- Holds a navigation scanner and a pallet camera, back to back, on top of a driverless truck's post.
- Datum: the post's axis and the top of its end plate, which is 85 x 70 mm and reaches 39 mm toward the forks and 46 mm the other way.
- End plate: two M6 threads, 35 mm from the axis away from the forks, 18 mm to each side.
- Scanner: 0.9 kg, 92 mm across, 120 mm high, its axis within 15 mm of the post's. Two M5 threads in its back, 68 mm apart, 40 mm above its underside. A plug block hangs 42 mm below it. Its 6 mm cable leaves the block's side, across the truck, and needs room to bend. Its window runs from 52 to 106 mm above the underside; the middle 40 mm must stay clear all round.
- Camera: 0.25 kg, 48 mm wide, looks over the forks. Two M4 threads in its back, one above the other, 26 and 48 mm up.
- Stops at up to 2.8 m/s2. 300 a year.

Two instruments back to back need one upright wall between them, and the post needs a flat foot. That is an L: 4.76 mm mild steel, 90 mm wide, laser cut and bent once, then tumbled and painted.

The wall stands over the end plate's fork-side edge, which puts the scanner's axis 12 mm from the post's. The scanner sits 60 mm up, so its plug block clears the foot by 13 mm. The cable leaves sideways, 33 mm above the foot, and bends in the open beyond the bracket's edge. The wall is 116 mm high. It covers the lowest 4 mm of the window and leaves the middle clear.

The screws keep out of each other's way. The scanner's heads lie on the camera side, 34 mm from the middle, beyond the 24 mm half-width of the camera. The camera's heads lie under the scanner, behind its plug block.

In a hard stop the scanner pushes with 0.9 x 2.8 = 2.5 N. About 120 mm up, that nods the wall by some 0.01 degrees.

The model, in CadQuery:

```python
"""Lidar bracket."""

import cadquery as cq

T5 = 4.76
CLEAR = {3: 3.4, 4: 4.5, 5: 5.5, 6: 6.6, 8: 9, 10: 11, 12: 13.5, 16: 17.5}
BRACKET_X = -39
BRACKET_H = 116
BRACKET_W = 90
BRACKET_SCREWS = [(35, -18), (35, 18)]
LIDAR_SCREWS = [(-34, 100), (34, 100)]
EYE_SCREWS = [(0, 26), (0, 48)]


def make_lidar_bracket():
    foot = cq.Workplane("XY")
    wall = cq.Workplane("YZ", origin=(BRACKET_X, 0, 0))
    return (
        cq.Workplane("XZ")
        .polyline([
            (BRACKET_X, BRACKET_H),
            (BRACKET_X, 0),
            (46, 0),
            (46, T5),
            (BRACKET_X + T5, T5),
            (BRACKET_X + T5, BRACKET_H),
        ])
        .close()
        .extrude(BRACKET_W / 2, both=True)
        .edges(cq.selectors.NearestToPointSelector((BRACKET_X, 0, 0)))
        .fillet(2 * T5 + 1)
        .edges(cq.selectors.NearestToPointSelector((BRACKET_X + T5, 0, T5)))
        .fillet(T5 + 1)
        .copyWorkplane(foot)
        .pushPoints(BRACKET_SCREWS)
        .circle(CLEAR[6] / 2)
        .cutBlind(T5)
        .copyWorkplane(wall)
        .pushPoints(LIDAR_SCREWS)
        .circle(CLEAR[5] / 2)
        .cutBlind(T5)
        .copyWorkplane(wall)
        .pushPoints(EYE_SCREWS)
        .circle(CLEAR[4] / 2)
        .cutBlind(T5)
    )


result = make_lidar_bracket()
```
